- Turns one finger of a robot gripper and, through teeth, the crank of the other.
- Datum: servo axis and the top of the gripper's plate, z = 0; the crank's arm points along +x.
- Servo horn: four arms, 1.5 mm thick, 15.4 mm across, top face at z = 1; holes 5.5 mm from the centre for two 2 × 6 mm screws. Its M2 centre screw (head 4 mm) goes in from above, after the crank.
- Cover: underside at z = 6; its edge stays within 26 mm of the axis wherever the finger's pivot swings. From it a fixed 4 mm journal comes down on the axis to z = 4.4.
- Mating gear: 27 mm away, module 1.5, 18 teeth to the full circle, 20°, with tooth spaces every 20° from 75° off its arm. In this crank the mesh moves from 95° to 180° clockwise from the arm.
- Finger: pivot 31 mm from the axis, 4 mm shoulder 20 mm long, ending at z = −9.2; finger top at z = 0.
- Torque 0.16 N m at stall, half of it passed on. Pivot play shows six times at the jaws.
- 100 a year, indoors.

Because the servo's horn fixes its height, this crank cannot float between its neighbours. It is 5.2 mm thick and runs 0.4 mm clear of both plate and cover.

Seven teeth are enough. They stand from 75° to 195° off the arm and so overlap the mesh by 15° or more at both ends. Tooth load is 0.08 / 0.0135 = 6 N, about 2.5 MPa at the root, which PLA bears. It is printed flat, so each tooth is drawn in whole beads.

A pocket 0.6 mm deep fits the horn's arms and carries the torque; two screws hold it. Above the horn 4.6 mm remain, for the 4.5 mm of screw that passes it.

The 4.1 mm centre hole does two jobs: the head of the centre screw passes through it, and the journal then steadies the crank there.

At the finger's pivot a boss of Ø8 mm is 10.4 mm high. It fills the length of the shoulder screw and gives a long bore, reamed to 4 H7.

CAD program (FreeCAD, mm):

```python
"""Driving crank. z = 0 is its underside, 0.4 mm above the top of the plate; the heights PLATE_TOP to DRIVING_Z count from 5 mm below that top."""

import math
import FreeCAD as App
import Part
from FreeCAD import Vector

FIT = 0.3  # lead-ins of the bores, and the boss's chamfer
SLIP = 0.2  # between greased faces that bear on each other
HORN_GAP = 0.4  # between a printed face and a piece whose height a micro servo's horn sets
SNUG = 0.1  # a side, round what is pushed into a pocket
SMALL_PILOT = 1.6
PIVOT_HOLE = 4
SHORT_PIVOT = 20
JOURNAL_HOLE = 4.1
ARM_HORN_HUB = 7.2
ARM_HORN_TIP = 4.4
ARM_HORN_R = 5.5
HORN_SINK = 0.8  # from CRANK_Z up to the horn's top face; the pocket is 0.2 shallower
PLATE_TOP = 5
PLATE_T = 9
MODULE = 1.5
TEETH = 18
BACKLASH = 0.3
GEAR_T = 5.6
HUB_R, FIRST_TOOTH, SECTOR_TEETH = 10.5, 75, 7  # the sector starts 75 degrees from the arm
CRANK_LENGTH = 31
BAR_W = 8
CRANK_Z = PLATE_TOP + SLIP
GRIP_HORN = CRANK_Z + HORN_SINK
COVER_Z = CRANK_Z + GEAR_T + SLIP
DRIVING_Z, DRIVING_T = PLATE_TOP + HORN_GAP, COVER_Z - PLATE_TOP - 2 * HORN_GAP  # the driving crank is fast on its horn, clear of plate and cover
DRIVING_BOSS = SHORT_PIVOT - PLATE_T - HORN_GAP - SLIP
ORIGIN, UP = Vector(0, 0, 0), Vector(0, 0, 1)


def polar(radius, angle):
    return Vector(radius * math.cos(math.radians(angle)), radius * math.sin(math.radians(angle)), 0)


def pivot_bore(length, diameter=PIVOT_HOLE):
    """A running hole from z = 0 up, with a lead-in at both ends."""
    radius = diameter / 2
    points = [(0, 0), (radius + FIT, 0), (radius, FIT), (radius, length - FIT), (radius + FIT, length), (0, length), (0, 0)]
    profile = Part.Face(Part.makePolygon([Vector(x, 0, z) for x, z in points]))
    return profile.revolve(ORIGIN, UP, 360)


def arm_horn_outline(play):
    """Four round tips, and the tangents from them to the hub's circle, up to where they meet between the arms."""
    r0, r1 = ARM_HORN_HUB / 2 + play, ARM_HORN_TIP / 2 + play
    angle = math.degrees(math.acos((r0 - r1) / ARM_HORN_R))
    corner_r = r0 / math.cos(math.radians(angle - 45))
    edges = []
    for turn in (0, 90, 180, 270):
        tip = polar(ARM_HORN_R, turn)
        start, end = tip + polar(r1, turn - angle), tip + polar(r1, turn + angle)
        edges += [
            Part.LineSegment(polar(corner_r, turn - 45), start).toShape(),
            Part.Arc(start, polar(ARM_HORN_R + r1, turn), end).toShape(),
            Part.LineSegment(end, polar(corner_r, turn + 45)).toShape(),
        ]
    return Part.Face(Part.Wire(edges))


def arm_horn_seat(sink, screws, depth):
    """What a link loses to a four-arm horn whose face lies at z = 0: the pocket that clocks it, and pilot holes for its screws."""
    pocket = arm_horn_outline(SNUG).extrude(Vector(0, 0, -sink))
    pilots = [Part.makeCylinder(SMALL_PILOT / 2, depth, polar(ARM_HORN_R, k * 360 / screws)) for k in range(screws)]
    return pocket.multiFuse(pilots)


def tooth_outline():
    """One involute tooth along +x, 20 degrees of pressure angle."""
    pitch_r = MODULE * TEETH / 2
    base_r, tip_r, root_r = pitch_r * math.cos(math.radians(20)), pitch_r + MODULE, pitch_r - 1.25 * MODULE

    def involute(radius):
        angle = math.acos(base_r / radius)
        return math.degrees(math.tan(angle) - angle)

    half = 90 / TEETH - math.degrees(BACKLASH / 4 / pitch_r) + involute(pitch_r)
    radii = [base_r, (base_r + pitch_r) / 2, pitch_r, pitch_r + MODULE / 2, tip_r]
    right, left = ([polar(r, side * (half - involute(r))) for r in radii] for side in (-1, 1))
    right_flank, left_flank = Part.BSplineCurve(), Part.BSplineCurve()
    right_flank.interpolate(right)
    left_flank.interpolate(left[::-1])
    foot = Part.makePolygon([left[0], polar(root_r - 2, half), polar(root_r - 2, -half), right[0]])
    tip = Part.Arc(right[-1], Vector(tip_r, 0, 0), left[-1])
    return Part.Face(Part.Wire([right_flank.toShape(), tip.toShape(), left_flank.toShape()] + foot.Edges))


def crank_blank(side, first_tooth, thickness, bore, boss):
    """Gear sector and arm, the arm along +x. side: 1 for the left crank, -1 for the right."""
    root_r, step = MODULE * (TEETH / 2 - 1.25), 360 / TEETH
    angles = [-side * (first_tooth + k * step) for k in range(SECTOR_TEETH)]
    pivot = Vector(CRANK_LENGTH, 0, 0)

    # boss for the finger's pivot
    crank = Part.makeCylinder(BAR_W / 2, boss, pivot)
    crank = crank.makeChamfer(FIT, [e for e in crank.Edges if e.CenterOfMass.z > boss - 0.01])

    sector = Part.makeCylinder(root_r, thickness, ORIGIN, UP, SECTOR_TEETH * step)
    sector.rotate(ORIGIN, UP, min(angles) - step / 2)
    hub = Part.makeCylinder(HUB_R, thickness)

    r = BAR_W / 2
    arm = Part.Face(Part.Wire([
        Part.LineSegment(Vector(0, -r, 0), Vector(CRANK_LENGTH, -r, 0)).toShape(),
        Part.Arc(Vector(CRANK_LENGTH, -r, 0), Vector(CRANK_LENGTH + r, 0, 0), Vector(CRANK_LENGTH, r, 0)).toShape(),
        Part.LineSegment(Vector(CRANK_LENGTH, r, 0), Vector(0, r, 0)).toShape(),
        Part.Arc(Vector(0, r, 0), Vector(-r, 0, 0), Vector(0, -r, 0)).toShape(),
    ])).extrude(Vector(0, 0, thickness))

    tooth = tooth_outline().extrude(Vector(0, 0, thickness))
    teeth = [tooth.rotated(ORIGIN, UP, angle) for angle in angles]

    crank = crank.multiFuse([hub, arm, sector] + teeth).removeSplitter()
    crank = crank.cut(pivot_bore(thickness, bore))
    return crank.cut(pivot_bore(boss).translated(pivot))


sink = GRIP_HORN - DRIVING_Z
crank = crank_blank(1, FIRST_TOOTH, DRIVING_T, JOURNAL_HOLE, DRIVING_BOSS)
crank = crank.cut(arm_horn_seat(sink, 2, DRIVING_T).translated(Vector(0, 0, sink)))

result = crank.removeSplitter()
Part.show(result)
```
